In a robot's arm this block pushes a 25 mm rod in and out and carries the motor that rolls it. Datum: rod axis; y toward the frame's side wall, z up.

- The rod turns in it, held lengthwise by a gear in front (pilot 29 × 3 mm; pitch radius 22 mm, middle of the teeth 14 mm ahead of the block) and a collar behind.
- Lead nut at (36, 0): 14 mm barrel, M3 screws 10.5 mm above and below; 150 N peak.
- Guide bar, 8 mm, at (32, −33), against turning only.
- Roll motor, 28 mm, from behind at (0, 33): 12 mm pilot, M3 screws 22 mm apart; 4 N m peak at the rod.
- M8 home switch at (0, −27).
- The gear's 4 mm peg, reaching 29 mm radius, stops 95° either side of 230°, measured from y toward z.
- Cable-chain plate at z = 31, M4 at y = 29 and 45.
- Limit switches, faces at y = 76, z = −34, see 3 mm; a ledge above them starts at z = −28.
- Room: z −43 to 51, y from −36; above z = −28 only up to y = 54, where the ledge and the chain begin.
- Two a year.

Rod and guide bar both rub in this block, so I mill it from 20 mm acetal plate, which runs dry. All through bores come from one set-up and stay parallel.

The nut pushes 36 mm off the rod, so 150 N makes 5.4 N m of tilt. The motor's pinion pushes on the gear with 4,000 / 22 = 182 N, 26 mm ahead of the bore's middle, and can add 4.7 N m. The gear's seat leaves 16.5 mm of bore, so the pressure at its ends peaks near 6 × 10,100 / (25 × 16.5²) = 8.9 MPa, or about 10 MPa with the side loads of teeth and bar, which acetal bears at this slow turning.

The bar's hole is a slot with 2 mm of float toward the rod. It stops rotation, 4 N m / 46 mm = 87 N, without fighting the rod over alignment.

The motor sits in a pocket 15 mm deep against a 5 mm wall. Two 4 mm pins, pressed 10 mm deep at 23 mm radius, stop the peg; at 4 N m each takes about 174 N.

The top steps down to z = 31 beyond y = 19 for the chain's plate. A flag 12 mm high runs out along the bottom to y = 74, below the ledge, and passes the switches at 2 mm.

The part in OpenSCAD (millimetres):

```openscad
// Carriage. Its front is on z = 0 and its back on z = 20; x here is the brief's -y, and y the brief's z.
// It rides on the rod; the guide bar, in a slot, only keeps it from turning

$fn = 96;
eps = 0.01;

CORNER = 3.5; // all corners of the outline
SIDES = [-1, 1];
ROD_D = 25;
ROLL_RANGE = 95;
CRADLE_H = 84;
SCREW_AT = [36, 0];
BAR_AT = [32, -33];
ROLL_AT = [0, 33];
BAR_D = 8;
BAR_FLOAT = 2;
CARRIAGE_T = 20;
CARRIAGE_WALL = 5;
ROLL_SEAT_D = 28.4;
SWITCH_D = 8;
CARRIAGE_SIDES = [-20, 52];
CARRIAGE_TOP = 50;
CARRIAGE_STEP = [19, 31]; // the step carries the chain plate
NUT_SCREWS = [for (s = SIDES) [SCREW_AT[0], s * 10.5]];
ROLL_SCREWS = [for (s = SIDES) [s * 11, ROLL_AT[1]]];
GEAR_PILOT = [29, 3];
ROLL_PIN = 4;
ROLL_PEG_ANGLE = 230;
ROLL_STOP_R = 23;
ROLL_STOP_SUNK = 10;
ROLL_STOP_ANGLES = [for (s = SIDES) ROLL_PEG_ANGLE + s * (ROLL_RANGE + asin(ROLL_PIN / ROLL_STOP_R))];
HOME_AT = [0, -27];
CHAIN_END = [20, 20, 12];
CHAIN_PLATE_YS = [29, 45];
LANE_GAP = 2;
CHAIN_LANE = [CARRIAGE_SIDES[1] + LANE_GAP, CARRIAGE_SIDES[1] + LANE_GAP + CHAIN_END[1]];
FLAG_H = 12;
CLEAR_M3 = 3.4;
PITCH_M4 = 0.7;
LEAD_IN_CHAMFER = 0.5;

function polar(r, angle) = [r * cos(angle), r * sin(angle)];
function flip(points) = [for (p = points) [-p[0], p[1]]];

// Holes go down from z = 0.
module holes(points, d, depth) {
    for (p = points)
        translate([p[0], p[1], -depth])
            cylinder(d = d, h = depth + eps);
}

// The thread, and the tap drill's hole three pitches beyond it.
module blind_taps(points, size, depth, pitch) {
    holes(points, size, depth);
    holes(points, size - pitch, depth + 3 * pitch);
}

// A chamfer at the mouth of a bore.
module lead_in(points, d) {
    for (p = points)
        translate([p[0], p[1], -2 * LEAD_IN_CHAMFER])
            cylinder(r1 = d / 2 - LEAD_IN_CHAMFER, r2 = d / 2 + LEAD_IN_CHAMFER + eps,
                     h = 2 * LEAD_IN_CHAMFER + eps);
}

module slots(points, length, width, depth, rotation = 0) {
    for (p = points)
        translate([p[0], p[1], -depth])
            rotate(rotation)
                linear_extrude(depth + eps)
                    hull()
                        for (s = SIDES)
                            translate([s * (length - width) / 2, 0])
                                circle(d = width);
}

// A polygon with its corners rounded.
module outline(points, r) {
    offset(r = r) offset(r = -2 * r) offset(delta = r)
        polygon(points);
}

ROLL_STOPS = [for (a = ROLL_STOP_ANGLES) polar(ROLL_STOP_R, a)];
STOP_PIN_HOLE = ROLL_PIN - 0.1;
GEAR_SEAT = [GEAR_PILOT[0] + 0.4, GEAR_PILOT[1] + 0.5];
PLATE_TAP = [4, 11];

t = CARRIAGE_T;
through = t + eps;
outer = CARRIAGE_SIDES[0];
inner = CARRIAGE_SIDES[1];
riser = CARRIAGE_STEP[0];
step = CARRIAGE_STEP[1];
tip = CHAIN_LANE[1];
low = -CRADLE_H / 2;
edge = [
    [outer, -26], [-6, low],
    [tip, low], [tip, low + FLAG_H], [inner, low + FLAG_H], // flag
    [inner, step], [riser, step], [riser, CARRIAGE_TOP], [outer, CARRIAGE_TOP]
];

module carriage() {
    difference() {
        linear_extrude(t) outline(flip(edge), CORNER);

        // back
        translate([0, 0, t]) {
            for (bore = [[[0, 0], ROD_D + 0.3, through],
                         [SCREW_AT, 14.5, through],
                         [ROLL_AT, ROLL_SEAT_D, t - CARRIAGE_WALL]]) {
                holes(flip([bore[0]]), bore[1], bore[2]);
                lead_in(flip([bore[0]]), bore[1]);
            }
            slots(flip([BAR_AT]), BAR_D + 0.3 + BAR_FLOAT, BAR_D + 0.3, through,
                  atan2(BAR_AT[1], -BAR_AT[0]));
            holes(flip([ROLL_AT]), 12.1, through);
            holes(flip([HOME_AT]), SWITCH_D, through);
            holes(flip(ROLL_SCREWS), CLEAR_M3, through);
            holes(flip(NUT_SCREWS), 3, through);
        }

        // front
        rotate([0, 180, 0]) {
            holes([[0, 0]], GEAR_SEAT[0], GEAR_SEAT[1]);
            lead_in([[0, 0]], GEAR_SEAT[0]);
            holes(ROLL_STOPS, STOP_PIN_HOLE, ROLL_STOP_SUNK);
        }

        // step
        translate([0, step, t / 2])
            rotate([-90, 0, 0])
                blind_taps([for (y = CHAIN_PLATE_YS) [-y, 0]], PLATE_TAP[0], PLATE_TAP[1], PITCH_M4);
    }
}

carriage();
```
